An air cylinder turns a gear through half a turn by means of this piece. Measure from the gear's axis, with the rod out at one end of the turn. The gear has module 2, 42 teeth, a 20° pressure angle and a 20 mm face. The rod runs 54 mm from the gear's axis and ends in an M10 x 1.25 thread. Its jam nut, 16 mm across flats, ends 16.5 mm past the gear's axis on the cylinder's side, with 17 mm of thread beyond it. From there everything moves 132 mm toward the cylinder. A fixed channel, 20.4 mm high with its back 64.2 mm from the gear's axis, guides piece and nut alike. The cylinder pushes with 483 N and pulls with 415 N, in a dry and dusty hall. Ten a year are made.

The channel and the gear's 42 mm pitch radius settle the section: 20 mm high, with the back 22 mm behind the pitch line. That leaves 0.2 mm of play at the back and at each side. The back lies 10 mm behind the rod's axis, and the nut's corners reach 9.2 mm, so the nut follows through the channel at any angle.

At 180 mm long, the piece reaches 16.5 mm past the gear's axis at one end of travel and 31.5 mm at the other. The mesh needs about 5.5 mm each way.

The rod's thread lies 12 mm behind the pitch line and is 20 mm deep. Between it and the tooth roots 4.5 mm of steel remains. Full push loads a tooth with about 483/(20 x 2 x 0.4) = 30 MPa, so C45 needs no hardening for strength. The bar is milled square, the teeth are cut with 0.15 mm of backlash, and the thread is tapped in a jig.

The part in CadQuery (millimetres):

```python
"""Rack. The pitch line runs along X with a tooth at the origin; the teeth point to +Y.

With the rod out, the gear's axis stands at X = 0, Y = 42, and the cylinder lies toward +X. ROD_Y and FOOT_X are measured from that axis.
"""

import math
import cadquery as cq

TURNER = dict(bore=32, stroke=135, barrel=33.6, cap=37.5, cap_l=18, dead=61, nose=26, nose_l=23, rod=12, wf=34, thread=10, thread_l=22, port=9.73)
ROD_FINE_PITCH = 1.25
ROD_TAP_DRILL = 8.8
THICK_JAM_H = 5
MODULE = 2
TEETH = 42
FACE_W = 20
BACKLASH = 0.15
PRESSURE_ANGLE = 20
GEAR_R = MODULE * TEETH / 2
RACK_L = 180
RACK_BACK = 22
ROD_Y = -54
ROD_DEEP = 20
FOOT_X = 189
TURNER_OUT = 133.5  # how far the rod stands out
RACK_END = FOOT_X - TURNER["wf"] - TURNER_OUT - THICK_JAM_H


def drilled(d, deep):
    """A hole for the rod, from the end of the rack toward -X."""
    return cq.Workplane("YZ", origin=(RACK_END, ROD_Y + GEAR_R, 0)).circle(d / 2).extrude(-deep)


step, slope = math.pi * MODULE, math.tan(math.radians(PRESSURE_ANGLE))
half, deep = step / 4 + BACKLASH / 2, 1.25 * MODULE

gap = cq.Sketch().polygon([
    (deep * slope - half, -deep),
    (half - deep * slope, -deep),
    (half + deep * slope, deep),
    (-half - deep * slope, deep),
    (deep * slope - half, -deep),
])
gaps = (
    cq.Workplane("XY")
    .pushPoints([((k + 0.5) * step, 0) for k in range(math.floor((RACK_END - RACK_L) / step), math.ceil(RACK_END / step))])
    .placeSketch(gap)
    .extrude(FACE_W / 2, both=True)
)

rack = (
    cq.Workplane("XY")
    .box(RACK_L, RACK_BACK + MODULE, FACE_W)
    .translate((RACK_END - RACK_L / 2, (MODULE - RACK_BACK) / 2, 0))
    .cut(gaps)
    .cut(drilled(TURNER["thread"], ROD_DEEP))
    .cut(drilled(ROD_TAP_DRILL, ROD_DEEP + 2 * ROD_FINE_PITCH))
)

result = rack
```
